Design the base of an electric slider. It bolts to a machine, holds the guide rails and joins two end blocks 328 mm apart. Datum: mounting face y = 0, centre plane x = 0, motor end z = 0.

Machine: at x ±20, clear M5 holes at z 18, 98, 198 and 298, tapped ones at 48, 148 and 248; on the centre plane, places for 4 mm dowels at z 18, 98, 283 and 298, of which a machine uses the first and one other. Rails: steel, 8 x 3.5 mm, centred at y 21, backs at x ±31.9. End blocks: M4 at (±16, 7) and (±29.7, 33.5), 3 mm dowels at (±30.5, 7). Side covers: seats at x ±33.3 above y 28.5 and on the walls' tops at y 37, M3 at y 33.5, z 90 and 238. The carriage sweeps x ±28.2 from y 13 to 29 and ±25 above 31.5.

Each rail takes 684 N, each end 1.8 kN at y 32. Stay within x ±37. Dry factory air; 2,000 a year.

The section is the same from end to end, and 2,000 a year pay for a die, so I extrude it in 6063-T6, then mill, drill and anodise it. Only two bands, 12.5 to 26.5 mm off centre, touch the machine. The rest lies 0.5 mm back, so little has to be milled flat.

The rail grooves are milled too, 7.98 mm wide for a tight fit on 8 mm rails. They leave 3.6 mm of wall behind the rails. A 10 µm anodic film closes grooves and dowel holes by about 0.01 mm, so both are cut that much over their final size. The floor is 12 mm thick, enough for 9 mm of M5 thread and for counterbores that sink the bolts from above, clear of the carriage. Two hollows lighten it and leave an 8 mm web in the middle for the dowels.

Above the carriage's shoulders each wall thickens inward to 7.3 mm, which gives the upper M4 end screws about 1.6 mm of metal on either side. They sit almost level with the end load, so it has little lever.

The model, in build123d:

```python
"""Base."""

import math
from build123d import *

BASE_LENGTH = 328
BASE_WIDTH = 71
PITCH = {2: 0.4, 3: 0.5, 4: 0.7, 5: 0.8}  # ISO metric coarse
LEAD_IN = 0.3
DRILL_POINT = 118
DOWEL_D = 3
DOWEL_TIGHT = 2.98
DOWEL_DEPTH = 5
BAND_IN, BAND_OUT, BAND_RELIEF = 12.5, 26.5, 0.5
MARK_X, MARK_WIDTH = -8.5, 1
FLOOR_TOP, WALL_IN, WALL_TOP, REBATE_X, REBATE_Y = 12, 28.7, 37, 33.3, 28.5
HEAD_IN, HEAD_FOOT, HEAD_Y = 26, 29.5, 31.5  # each wall thickens at its top for the end screws
FLOOR_HOLLOW = (8, 6.3, 8, 6.5)  # x, y, width, height
MOUNT_SPAN, MOUNT_FIRST, MOUNT_PITCH, MOUNT_LAST = 40, 30, 50, 18
MOUNT_ROWS = [BASE_LENGTH - MOUNT_FIRST - k * MOUNT_PITCH for k in range(6)] + [MOUNT_LAST]
MOUNT_TAPPED = [(s * MOUNT_SPAN / 2, 0, z) for z in MOUNT_ROWS[::2] for s in (-1, 1)]
MOUNT_THROUGH = [(s * MOUNT_SPAN / 2, FLOOR_TOP, z) for z in MOUNT_ROWS[1::2] for s in (-1, 1)]
MOUNT_THREAD, MOUNT_D = 9, 6
MOUNT_BORE_D, MOUNT_BORE_DEPTH = 9.5, 5.5
LOCATE_D, LOCATE_DEPTH, LOCATE_STEP, LOCATE_SLOT = 4, 5, 15, 7  # for ISO 2338 dowels, H7
LOCATE_HOLES = [(0, BAND_RELIEF, z) for z in (MOUNT_ROWS[0], MOUNT_ROWS[0] - LOCATE_STEP, MOUNT_ROWS[4])]
END_Y, END_THREAD, WALL_SCREW_X, WALL_SCREW_Y = 7, 10.5, 29.7, 33.5
FLOOR_SCREWS = [(-16, END_Y), (16, END_Y)]
WALL_SCREWS = [(-WALL_SCREW_X, WALL_SCREW_Y), (WALL_SCREW_X, WALL_SCREW_Y)]  # almost level with the end load at y 32, so that it has little lever
END_SCREWS = FLOOR_SCREWS + WALL_SCREWS
END_DOWELS = [(-30.5, END_Y), (30.5, END_Y)]
SIDE_SCREW_IN = 90  # past the motor that lies beside the base, so that a side cover comes off with the motor fitted
SIDE_SCREW_Z = (SIDE_SCREW_IN, BASE_LENGTH - SIDE_SCREW_IN)
ROW_X = 28
ROW_Y = 21
RAIL_THICK = 3.5
RAIL_WIDTH = 8
RAIL_GAP = 0.8
RAIL_PRESS = 0.02
GROOVE_WIDTH = RAIL_WIDTH - RAIL_PRESS


def profile(corners):
    """A flat face through corners (x, y) or (x, y, radius)."""
    with BuildSketch() as sketch:
        Polygon(*[c[:2] for c in corners], align=None)
        for x, y, *radius in corners:
            if radius:
                fillet(sketch.vertices().sort_by_distance((x, y, 0))[0], radius[0])
    return sketch.sketch


def both_sides(half):
    """The corners of a symmetric outline from those of its +x half."""
    return half + [(-x, *rest) for x, *rest in reversed(half)]


def on_z(z, points):
    return [(x, y, z) for x, y in points]


def facing(way, points):
    """Places at points, with their z axes along way."""
    return [Plane(p, z_dir=way).location for p in points]


def turned(corners):
    """A solid of revolution about z through corners (radius, z)."""
    with BuildPart() as part:
        with BuildSketch(Plane.XZ):
            add(profile(corners))
        revolve(axis=Axis.Z)
    return part.part


def bore(steps, lead_in=0, point=False):
    """The room of a stepped hole (diameter, depth) below z = 0, with a chamfered mouth and a drill's point if asked."""
    mouth = steps[0][0] / 2
    corners, top = [(0, 0), (mouth + lead_in, 0)], lead_in
    for d, depth in steps:
        corners += [(d / 2, -top)] * (top > 0) + [(d / 2, -depth)]
        top = depth
    cone = d / 2 / math.tan(math.radians(DRILL_POINT / 2)) if point else 0
    return turned(corners + [(0, -top - cone)])


def drill_depth(m, thread):
    return thread + 3 * PITCH[m]


def tapped(m, thread, through=None):
    """A tapped hole: blind, or with its core drilled through a wall of that thickness."""
    core = [] if through == thread else [(m - PITCH[m], through or drill_depth(m, thread))]
    return bore([(m, thread)] + core, LEAD_IN, point=not through)


def dowelled(d=DOWEL_D, depth=DOWEL_DEPTH):
    """A blind reamed hole, drilled a little deeper."""
    return bore([(d, depth + 1), (round(d - 0.2, 1), depth + 1.5)], LEAD_IN, point=True)


def cut(room, way, points):
    """Takes that room out of the piece in hand, from faces that look along way."""
    with Locations(*facing(way, points)):
        add(room, mode=Mode.SUBTRACT)


UP = (0, 0, 1)
DOWN = (0, 0, -1)
TOP = (0, 1, 0)
UNDER = (0, -1, 0)


def level(y):
    """A sketch plane at height y, seen from the carriage's side: its x is x, its y is -z."""
    return Plane((0, y, 0), x_dir=(1, 0, 0), z_dir=TOP)


def base_section(stock=0):
    """As extruded it has stock on the seating bands and in the rail grooves."""
    side, back, half = BASE_WIDTH / 2, ROW_X + RAIL_GAP / 2 + RAIL_THICK - stock, GROOVE_WIDTH / 2 - stock
    corners = both_sides([
        (BAND_IN - BAND_RELIEF, BAND_RELIEF), (BAND_IN, 0), *[(x, -stock) for x in (BAND_IN, BAND_OUT) if stock], (BAND_OUT, 0), (BAND_OUT + BAND_RELIEF, BAND_RELIEF),
        (side, BAND_RELIEF, 0.5), (side, REBATE_Y, 0.5), (REBATE_X, REBATE_Y), (REBATE_X, WALL_TOP, 0.5),
        (HEAD_IN, WALL_TOP, 0.5), (HEAD_IN, HEAD_Y, 1), (WALL_IN, HEAD_FOOT, 1),
        (WALL_IN, ROW_Y + half), (back, ROW_Y + half), (back, ROW_Y - half), (WALL_IN, ROW_Y - half), (WALL_IN, FLOOR_TOP, 1)])
    mark = [(MARK_X - MARK_WIDTH / 2, BAND_RELIEF), (MARK_X, BAND_RELIEF + MARK_WIDTH / 2), (MARK_X + MARK_WIDTH / 2, BAND_RELIEF)]
    with BuildSketch() as sketch:
        add(profile(corners + mark))
        x, y, width, height = FLOOR_HOLLOW
        with Locations((-x, y), (x, y)):
            RectangleRounded(width, height, 1.5, mode=Mode.SUBTRACT)
    return sketch.sketch


with BuildPart() as base:
    extrude(base_section(), BASE_LENGTH)
    # Mounting face: M5 from below, 6 mm holes for bolts from inside, dowel holes and a dowel slot
    cut(tapped(5, MOUNT_THREAD, through=FLOOR_TOP), UNDER, MOUNT_TAPPED)
    cut(bore([(MOUNT_BORE_D, MOUNT_BORE_DEPTH), (MOUNT_D, FLOOR_TOP)]), TOP, MOUNT_THROUGH)
    cut(bore([(MOUNT_D, 1)], LEAD_IN), UNDER, [(x, 0, z) for x, _, z in MOUNT_THROUGH])
    cut(dowelled(LOCATE_D, LOCATE_DEPTH), UNDER, LOCATE_HOLES)
    with BuildSketch(level(0)):
        with Locations((0, -MOUNT_LAST)):
            SlotOverall(LOCATE_SLOT, LOCATE_D, rotation=90)
    extrude(amount=BAND_RELIEF + LOCATE_DEPTH, mode=Mode.SUBTRACT)
    # Ends: flange and front cover
    for z, way in ((0, DOWN), (BASE_LENGTH, UP)):
        cut(tapped(4, END_THREAD), way, on_z(z, END_SCREWS))
        cut(dowelled(DOWEL_TIGHT), way, on_z(z, END_DOWELS))
    # Walls: side covers
    for s in (-1, 1):
        cut(tapped(3, REBATE_X - HEAD_IN, through=REBATE_X - HEAD_IN), (s, 0, 0), [(s * REBATE_X, WALL_SCREW_Y, z) for z in SIDE_SCREW_Z])

result = base.part
```
